This wall is the left half of a toy chest's inside. Coins up to 25.75 mm drop in and must slide to a front hatch. Points are (x,y) in mm from the chest's bottom centre, x rearward; depths run from the middle plane. The chest leans back 8°.

- Right wall: meets at depth 0.
- Outer wall: 3 mm joints at depth 26, at (-20,12), (23,22), (-20,35), (6,51).
- Dragon: its body, 24 wide, comes down through the lid to height 45.8; 3 mm pegs, depth 12, at (13,60), (22.5,52.5).
- 2.4 mm pivots: hatch (-25.5,3), latch (-29.8,41.2), lock (-28.5,49.8).
- Lock: hold it in two positions 36° apart, by notches 0.75 deep in its 4.6 mm radius.
- Latch: bear on its spring leaf, 4.4 behind its pivot.
- Floor, 1.6 thick at height 2.8: 4 mm tabs at x -18.8 and -5.2, hook at -12. Back its nut at x -5.5, whose boss tops out at height 6.4.
- Battery tray: 24.8 wide, 51.8 long across the chest, centred at x 13, top at height 15.1, flanged 2 at height 2.8.
- Battery cover, 1.6 thick at height 1.2: carry its rear tongue, 14 wide, which ends at x 28.6.
- Three 0.9 mm leads pass at (28.2,52).
- 50,000 yearly.

The many joints all point across the chest, so one ABS moulding that parts on the middle plane can form them. The wall is 1.6 mm thick, from 24.4 to 26 mm deep.

It carries half of the coin ramp. Drawn at 33°, the ramp slopes 25° toward the hatch once the chest leans back, and the battery tray fits beneath it.

A spring arm grows from the wall to the middle plane. Its nose drops into the lock's notches, so the detent needs no separate spring. A post bears on the latch's leaf with 0.3 mm of preload and keeps the latch down.

Two 2.8 mm pilots reach 5.5 mm past the middle plane and guide the two walls together while the loose pivots find their holes. Slots through the wall take the floor's tabs and hook and the tray's flanges, and a window takes the tray's end, which reaches 1.5 mm into the wall. A sill behind the tray carries the cover's tongue, and a rib backs the floor's nut. A 4 mm hole passes all three leads.

The model, in CadQuery:

```python
"""Left inner wall."""

import math
import cadquery as cq

WALL = 1.6
DRAFT = 0.7
SHALLOW = 3  # faces to this depth need no draft
GAP = 0.15  # between pieces that lie side by side
PLAY, GEAR_PLAY = 0.3, 0.2  # of a moulded pivot, and of a gear's axle, in its bore
GRIP = 0.08  # of a peg between the flats of its socket
LEAD = 0.3  # lead-in chamfer
PEG, SMALL_PEG, PEG_LENGTH = 3, 2.4, 2.6
SOCKET_WALL = 1.2
CHEST_FOOT, CHEST_HALF = 32, 37.5  # half lengths at the bottom and at the rim
RIM_LOW, RIM_HIGH, RIM_OUT, RIM_BEVEL = 42, 46.2, 40, 1.2
SHOULDER = (36.8, 52.5)
ARCH_CENTRE, ARCH_R = (0, 26.5), 45
SEAM_Z = 26
RELIEF = 1.6  # of the planks below bands and straps
STRAP_Z, SILL = 11, 4.5
GROOVE = (0.6, 0.3)
LID_PLANKS = (45, 135)  # their grooves, about the arch's centre
LID_CATCH, LID_CATCH_SIZE, LID_CATCH_Z = 133, (5.2, 0.9, 2.2), (-3, 2.4, 4.4)  # where; wide, high and its window; root, window's end and tip
WALL_PEGS = [(-20, 12), (23, 22), (-20, 35), (6, 51)]
RAMP, RAMP_T = [(-27.6, 6), (-27.6, 7.2, 1.4), (34.8, 47.7)], 2.1
PILOTS, PILOT_D, PILOT_LENGTH = [(-12, 9), (26, 33)], 2.8, 5.5  # lead the inner walls together
LID_SLOT_X, LID_SLOT_Z = (-27.6, 3), 16.8
WIRE_HOLE, WIRE_HOLE_D = (28.2, 52), 4  # in the left inner wall
BODY_MOUNTS = [(13, 60), (22.5, 52.5)]
FRONT_LEAN = math.degrees(math.atan2(CHEST_HALF - CHEST_FOOT, RIM_HIGH))
HINGE = (-25.5, 3)
HINGE_NOTCH = (16.6, 19.4)
LATCH_NOTCH = 3.2
LATCH = (-29.8, 41.2)
LATCH_SPRING, LATCH_SPRING_Z, LATCH_PRELOAD = (4.4, 2, 1), (2.6, 21.7, 23.4), 0.3  # radius, wide, thick; root, its post and its tip
LOCK = (-28.5, 49.8)
LOCK_STEM = 4
LOCK_UNDER = -1.6
LOCK_NOTCH_TOP = 56.2
LOCK_GRIP, LOCK_SLIT = 0.1, (1, 7)  # the slit sockets that pinch its pins
DETENT_WAY, DETENT_R, DETENT_DEPTH, DETENT_ARM = 52, 4.6, 0.75, (3, 3.4)  # holds the lock with about 3 N at its claws, 14 from its pivot; the last is the arm's section at its tip
TRAY_X, TRAY_Y, TRAY_ROOM, TRAY_WALL = 13, 2.8, (22.2, 49.2, 11), 1.3
TRAY_FLANGE, TRAY_NOTCH = 2, (9, 27.4)  # the notch's half width and the height of its top; it leaves room to slip sleeves over the leads' joints at the tray
FLOOR_TABS = (-18.8, -5.2)
FLOOR_TAB = 4
CLASP_X = -12
CLASP_W = 2.2
CLASP_BARB = 0.85
SCREW_X = -5.5
MOTOR_AT, MOTOR_ANGLE = (23, 71.5), 135
MOTOR_SIZE = (20.4, 15.4, 25.1)
MOTOR_PLAY = 0.15
KEEL_Z = 12
KEEL_FLOOR, KEEL_HEEL = 48.5, 30


def polar(origin, r, angle):
    return origin[0] + r * math.cos(math.radians(angle)), origin[1] + r * math.sin(math.radians(angle))


def offset_point(origin, angle, along, across):
    return polar(polar(origin, along, angle), across, angle + 90)


def motor_point(along, across):
    return offset_point(MOTOR_AT, MOTOR_ANGLE, along, across)


PLATE_Z = SEAM_Z - WALL  # inside of the inner walls


def outline(points, inset=0):
    """The corners of a polygon, counterclockwise, moved inward by inset."""
    corners = [cq.Vector(*p) for p in points]
    if sum(a.cross(b).z for a, b in zip(corners, corners[1:] + corners[:1])) < 0:
        return outline(points[::-1], inset)
    moved = []
    for k, corner in enumerate(corners):
        u = (corner - corners[k - 1]).normalized()
        v = (corners[(k + 1) % len(corners)] - corner).normalized()
        p = corner + cq.Vector(0, 0, 1).cross(u + v) * (inset / (1 + u.dot(v)))
        moved.append((p.x, p.y))
    return moved


def oblong(x0, x1, y0, y1):
    return [(x0, y0), (x1, y0), (x1, y1), (x0, y1)]


def taper(z0, z1, draft=DRAFT):
    return abs(z1 - z0) * math.tan(math.radians(draft)) * (abs(z1 - z0) > SHALLOW)


def drafted(points, z0, z1, draft=DRAFT):
    """The polygon extruded from z0 to z1, narrowing toward z1, with sharp corners."""
    root = [(x, y, z0) for x, y in outline(points)]
    tip = [(x, y, z1) for x, y in outline(points, taper(z0, z1, draft))]
    sides = [[a, b, d, c] for a, b, c, d in zip(root, root[1:] + root[:1], tip, tip[1:] + tip[:1])]
    faces = [cq.Face.makeFromWires(cq.Wire.makePolygon([cq.Vector(*p) for p in ring], close=True)) for ring in [root, tip, *sides]]
    return cq.Workplane(obj=cq.Solid.makeSolid(cq.Shell.makeShell(faces)))


def rounded(points, r, depth):
    """A convex polygon with its first corner rounded, extruded up from z = 0 with draft."""
    sketch = (
        cq.Sketch()
        .polygon([*points, points[0]])
        .vertices(cq.NearestToPointSelector((*points[0], 0)))
        .fillet(r)
        .reset()
    )
    return cq.Workplane("XY").placeSketch(sketch).extrude(depth, taper=DRAFT)


def revolved(profile, at=(0, 0)):
    """A solid of revolution about z through (radius, z) points, closed to the axis."""
    points = [(0, profile[0][1]), *profile, (0, profile[-1][1])]
    return cq.Workplane("XZ").polyline(points).close().revolve(360, (0, 0), (0, 1)).translate((*at, 0))


def post(at, d, tip, root):
    """A round post that is d across at its tip and thickens toward its root."""
    return revolved([(d / 2, tip), (d / 2 + taper(tip, root), root)], at)


def peg(at, d, root, tip):
    """A pin with a lead-in at its tip."""
    return revolved([(d / 2, root), (d / 2, tip - LEAD), (d / 2 - LEAD, tip)], at)


def bore(at, d, mouth, floor):
    """A hole with a lead-in; past the length of a peg it narrows with the core's draft."""
    deep = [(d / 2, mouth + SHALLOW)] * (floor - mouth > SHALLOW + 0.5)
    return revolved([(d / 2 + LEAD, mouth - 0.1), (d / 2, mouth + LEAD - 0.1), *deep, (d / 2 - taper(mouth, floor) * len(deep), floor)], at)


def socket(at, d, mouth, floor):
    """A hole for a round peg of d, with a lead-in and eight flats that the peg crushes."""
    return (
        cq.Workplane("XY", origin=(*at, mouth - 0.1))
        .polygon(8, (d - GRIP) / math.cos(math.pi / 8))
        .extrude(SHALLOW + 0.1)
        .union(revolved([(d / 2 + LEAD, mouth - 0.1), (d / 2 - 0.1, mouth + LEAD)], at))
        .union(post(at, d - 0.2 - 2 * taper(mouth, floor), floor, mouth + 1))
    )


def journal(d, root, tip, lead):
    """The profile, from root down to tip, of a pin that is d across at its root, with draft and a lead-in."""
    r = d / 2 - taper(root, tip)
    return [(d / 2, root), (r, tip + lead), (r - lead, tip)]


def flank(y, inset=0):
    """Half the chest's length at the height y, moved inward by inset."""
    lean = math.radians(FRONT_LEAN)
    slope = (SHOULDER[0] - CHEST_HALF) / (SHOULDER[1] - RIM_HIGH)
    return min(CHEST_FOOT + y * math.tan(lean) - inset / math.cos(lean),
               SHOULDER[0] + (y - SHOULDER[1]) * slope - inset * math.hypot(1, slope))


def arch(inset, depth):
    """The round of the lid, moved inward by inset, with draft."""
    return revolved([(ARCH_R - inset, 0), (ARCH_R - inset - taper(0, depth), depth)], ARCH_CENTRE)


def front(y):
    return -CHEST_FOOT - y * math.tan(math.radians(FRONT_LEAN)) + RELIEF + WALL + 0.25


def lid_catch(half, z0, z1, high, sunk):
    """The raised catch across the lid's seam, or its window."""
    corners = ((-sunk, -half), (high, -half), (high, half), (-sunk, half))
    return drafted([offset_point(ARCH_CENTRE, LID_CATCH, ARCH_R + r, s) for r, s in corners], z0, z1)


RISE = (RAMP[2][1] - RAMP[1][1]) / (RAMP[2][0] - RAMP[1][0])


def under_ramp(x, gap=0):
    return x, RAMP[1][1] + (x - RAMP[1][0]) * RISE - RAMP_T - gap


# Planks with the bands and the rim
band_top = SHOULDER[1] + 0.6
wall = drafted([
    (0, 0), (CHEST_FOOT, 0), (flank(SILL), SILL), (flank(SILL, RELIEF), SILL), (flank(RIM_LOW, RELIEF), RIM_LOW),
    (RIM_OUT, RIM_LOW), (RIM_OUT, RIM_HIGH - RIM_BEVEL), (RIM_OUT - RIM_BEVEL, RIM_HIGH), (CHEST_HALF, RIM_HIGH),
    (flank(band_top), band_top), (-flank(band_top), band_top), (-flank(RIM_HIGH + GAP), RIM_HIGH + GAP), (0, RIM_HIGH + GAP),
], 0, SEAM_Z).intersect(arch(0, SEAM_Z))
wall = wall.union(rounded([(front(0), 0), (10, 0), (10, 50), (front(50), 50)], HINGE[1], SEAM_Z))
wall = wall.union(arch(RELIEF, SEAM_Z).intersect(drafted(oblong(-50, 50, 51, 80), 0, SEAM_Z)))

# Straps
wall = wall.union(arch(0.05, STRAP_Z).intersect(drafted(oblong(-50, 50, SHOULDER[1], 80), 0, STRAP_Z)))
wall = wall.union(drafted([(20, 1), (flank(1, 0.05), 1), (flank(RIM_LOW + 1, 0.05), RIM_LOW + 1), (20, RIM_LOW + 1)], 0, STRAP_Z))

# Inside
tray_half = TRAY_ROOM[0] / 2 + TRAY_WALL + GAP
ledge_x, ledge_y = TRAY_X + tray_half + 1.5, TRAY_Y - WALL - 0.1
inset = RELIEF + WALL
inside = drafted([
    (-50, -5), (ledge_x, -5), (ledge_x, ledge_y), (flank(ledge_y, inset), ledge_y), (flank(RIM_HIGH, inset), RIM_HIGH),
    (flank(80, inset), 80), (-flank(80, inset), 80), (-flank(RIM_HIGH + 1.6, inset), RIM_HIGH + 1.6),
    (-33.4, RIM_HIGH + 1.6), (-33.4, RIM_HIGH + GAP), (-50, RIM_HIGH + GAP),
], 0, PLATE_Z).intersect(arch(inset, PLATE_Z))
wall = wall.cut(inside)

# Coin ramp and its heel
ramp_toe = under_ramp(RAMP[1][0] + (RAMP[0][1] + RAMP_T - RAMP[1][1]) / RISE)
ramp_heel = under_ramp(CHEST_FOOT)
ramp = rounded([RAMP[1][:2], RAMP[0], ramp_toe, under_ramp(RAMP[2][0]), RAMP[2]], RAMP[1][2], PLATE_Z + 0.2)
ramp = ramp.mirror("XY").translate((0, 0, PLATE_Z + 0.2))
heel = drafted([(ramp_heel[0] - 2, ramp_heel[1]), (RAMP[2][0], ramp_heel[1]), (RAMP[2][0], RAMP[2][1] - 0.7)], PLATE_Z + 0.2, 0)
wall = wall.union(ramp.union(heel))

# The lid opens for the coins, the body and the lock
wall = wall.cut(drafted(oblong(*LID_SLOT_X, 56, 80), 0, LID_SLOT_Z))
grow = WALL + 0.4
length, half = MOTOR_SIZE[2] + MOTOR_PLAY + grow, MOTOR_SIZE[1] / 2 + MOTOR_PLAY + grow
wall = wall.cut(drafted([(0, 56), (0, 80), (50, 80), motor_point(-length, -half), motor_point(-length, half),
                         (KEEL_HEEL, KEEL_FLOOR - 0.5), (20, KEEL_FLOOR - 0.5), (20, 56)], 0, KEEL_Z + GAP))
wall = wall.cut(drafted(oblong(-45, -35.2, RIM_LOW, LOCK_NOTCH_TOP), 0, LATCH_NOTCH - 0.2))
wall = wall.cut(drafted(oblong(-45, -31, LOCK[1] + LOCK_UNDER - 0.02, LOCK_NOTCH_TOP), 0, LATCH_NOTCH - 0.2))
groove_floor = ARCH_R - RELIEF - 2 * GROOVE[1]
for angle in LID_PLANKS:
    corners = ((groove_floor, -1), (ARCH_R, -1), (ARCH_R, 1), (groove_floor, 1))
    wall = wall.cut(drafted([offset_point(ARCH_CENTRE, angle, r, s * 0.45) for r, s in corners], SEAM_Z, STRAP_Z))

# Posts for the body, the hatch and the lock, and pegs for the outer wall
for at in BODY_MOUNTS:
    wall = wall.union(post(at, PEG + 2 * SOCKET_WALL, KEEL_Z + 0.05, PLATE_Z + 0.3))
for at in BODY_MOUNTS:
    wall = wall.cut(socket(at, PEG, KEEL_Z + 0.05, PLATE_Z))
wall = wall.union(drafted(oblong(RAMP[0][0] + 0.5, HINGE[0], HINGE[1] + 1.8, RAMP[0][1] + 1), PLATE_Z + 0.2, HINGE_NOTCH[0] + GAP))
wall = wall.union(post(HINGE, SMALL_PEG + PLAY + 2 * SOCKET_WALL, HINGE_NOTCH[0] + GAP, PLATE_Z + 0.3))
wall = wall.cut(bore(HINGE, SMALL_PEG + PLAY, HINGE_NOTCH[0] + GAP, PLATE_Z))
wall = wall.union(post(LOCK, SMALL_PEG - LOCK_GRIP + 2 * SOCKET_WALL, LOCK_STEM / 2 + GAP, PLATE_Z + 0.3))
wall = wall.cut(bore(LOCK, SMALL_PEG - LOCK_GRIP, LOCK_STEM / 2 + GAP, LOCK_STEM / 2 + 12))
slit = LOCK_SLIT[0] / 2 + 0.1
wall = wall.cut(drafted([offset_point(LOCK, DETENT_WAY, r, s) for r, s in oblong(-3.5, 3.5, -slit, slit)],
                        LOCK_STEM / 2, LOCK_STEM / 2 + LOCK_SLIT[1]))
for at in WALL_PEGS:
    wall = wall.union(peg(at, PEG, SEAM_Z - 0.2, SEAM_Z + PEG_LENGTH))
wall = wall.cut(bore(LATCH, SMALL_PEG + GEAR_PLAY, PLATE_Z, SEAM_Z + 0.5))

# Rib that backs the nut, rails of the tray, and slots for the floor
wall = wall.union(drafted(oblong(SCREW_X - 0.75, SCREW_X + 0.75, TRAY_Y + WALL + 2 + GAP, under_ramp(SCREW_X)[1] + 1.2),
                          PLATE_Z + 0.2, 1.3, draft=0.55))
through = (PLATE_Z - 0.05, SEAM_Z + 0.5)
below_ramp = drafted([(0, 0), (CHEST_FOOT, 0), under_ramp(CHEST_FOOT, GAP), under_ramp(0, GAP)], *through)
wall = wall.cut(drafted(oblong(TRAY_X - tray_half, TRAY_X + tray_half, -1, TRAY_Y + TRAY_ROOM[2] + TRAY_WALL + GAP), *through))
wall = wall.cut(drafted(oblong(TRAY_X - TRAY_NOTCH[0], TRAY_X + TRAY_NOTCH[0], 10, TRAY_NOTCH[1]), *through).intersect(below_ramp))
spans = [(TRAY_X - tray_half - TRAY_FLANGE, TRAY_X + tray_half + TRAY_FLANGE)]
spans += [(x - FLOOR_TAB / 2 - 0.1, x + FLOOR_TAB / 2 + 0.1) for x in FLOOR_TABS]
spans += [(CLASP_X - CLASP_W / 2 - CLASP_BARB - 0.1, CLASP_X + CLASP_W / 2 + 0.1)]
for x0, x1 in spans:
    wall = wall.cut(drafted(oblong(x0, x1, TRAY_Y - 0.05, TRAY_Y + WALL + 0.1), *through))

wall = wall.union(lid_catch(LID_CATCH_SIZE[0] / 2, 0, LID_CATCH_Z[2], LID_CATCH_SIZE[1], 0.4))
wall = wall.cut(lid_catch(LID_CATCH_SIZE[2] / 2, 0, LID_CATCH_Z[1], LID_CATCH_SIZE[1] + 1, 0.2))

# Spring arm of the lock's detent, post of the latch's spring, pilots and wire hole
(thick, wide), flat = DETENT_ARM, 0.12
tip, shoulder = DETENT_R - DETENT_DEPTH + flat + 0.03, DETENT_R + 0.3
arm = [(tip, flat), (shoulder, shoulder - tip + flat), (shoulder, wide / 2), (shoulder + thick, wide / 2)]
arm = [offset_point(LOCK, DETENT_WAY, r, s) for r, s in arm + [(r, -s) for r, s in arm[::-1]]]
wall = wall.union(drafted(outline(arm, -taper(0, PLATE_Z + 0.2)), PLATE_Z + 0.2, 0))
(radius, _, leaf), (_, rest, _) = LATCH_SPRING, LATCH_SPRING_Z
wall = wall.union(revolved(journal(SMALL_PEG, PLATE_Z + 0.2, rest, 0.7),
                           (LATCH[0] + radius, LATCH[1] - (leaf + SMALL_PEG) / 2 + LATCH_PRELOAD)))
for at in PILOTS:
    wall = wall.union(post(at, PILOT_D + 1.2, 0, PLATE_Z + 0.3))
    wall = wall.union(revolved(journal(PILOT_D, 0.2, -PILOT_LENGTH, 0.6), at))
wall = wall.cut(cq.Workplane("XY", origin=(*WIRE_HOLE, PLATE_Z - 0.5)).circle(WIRE_HOLE_D / 2).extrude(WALL + 1))

result = wall
```
